Four of these set a bought swivel caster at the right height below a robot's tray. At 200 robots a year that makes 800.

- The tray's underside is 153.5 mm above the floor and the caster's plate 96 mm.
- M5 screws enter from both ends: 7.5 mm deep from above and 8 mm from below.
- The pillars stand on a 54 x 25 mm pattern. The caster's plate is 70 x 42 mm, and the pillars should not overhang it.
- Worst loads at the caster's wheel: 95 N upward, and 55 N horizontally at floor level when it meets a door sill. The wheel trails 28 mm behind the swivel axis, which lies in the middle of the pattern.
- The four must match closely in length, or the caster's swivel axis leans.
- Dry, indoors.

The two heights fix the length: 153.5 - 96 = 57.5 mm. The sill decides the load. A push of 55 N at the floor, 153.5 mm below the tray, makes 8.4 N m. The 95 N upward, 28 mm behind the swivel axis, add 2.7 N m the same way. Two pairs 25 mm apart hold these 11.1 N m with about 222 N per pillar, pulling on one pair and pressing on the other. The upward load also presses each pillar with 24 N, so the most is about 250 N of pressure and 200 N of pull, which is little for an M5 thread in 6061-T6.

Diameter is a matter of seating. The pattern leaves 8 mm from a screw's centre to the plate's end, so a 12 mm pillar, 6 mm in radius, stands fully on the plate and still has 3.5 mm of wall round the thread.

I saw the pillars from 12 mm round bar and face both ends on the lathe, which holds the length and squares the ends. Each end is drilled 14 mm deep and tapped for 11 mm, more than either screw needs. The two ends are alike, so a pillar can't be fitted upside down. Small chamfers of 0.3 mm take off the burr.

CAD program (build123d, mm):

```python
"""Caster pillar. Tapped M5 at both ends"""

import math
from build123d import *

DECK_T = 6
DECK_TOP = 165
UNDER = DECK_TOP - DECK_T
TAP_CORE = {2: 1.6, 4: 3.3, 5: 4.2}
BRACKET_T = 3
EDGE = 0.3
CASTER_H = 96
PILLAR_D = 12
PILLAR_THREAD = 11
PILLAR_DRILL = 14
TRAY_T = 2.5
TRAY_TOP = UNDER - BRACKET_T
TRAY_UNDER = TRAY_TOP - TRAY_T
PILLAR_L = TRAY_UNDER - CASTER_H
ON = (Align.CENTER, Align.CENTER, Align.MIN)


def half_section(*points):
    """A closed outline of (radius, z) points, to revolve about z."""
    with BuildSketch(Plane.XZ) as section:
        with BuildLine():
            Polyline(*points, close=True)
        make_face()
    return section.sketch


point = TAP_CORE[5] / 2 / math.tan(math.radians(59))
with BuildPart() as pillar:
    Cylinder(PILLAR_D / 2, PILLAR_L, align=ON)
    chamfer(pillar.edges().filter_by(GeomType.CIRCLE), EDGE)
    for z, way in ((0, 1), (PILLAR_L, -1)):
        hole = [(0, 0), (2.5, 0), (2.5, PILLAR_THREAD), (TAP_CORE[5] / 2, PILLAR_THREAD), (TAP_CORE[5] / 2, PILLAR_DRILL), (0, PILLAR_DRILL + point)]
        revolve(half_section(*[(r, z + way * h) for r, h in hole]), Axis.Z, mode=Mode.SUBTRACT)

result = pillar.part
```
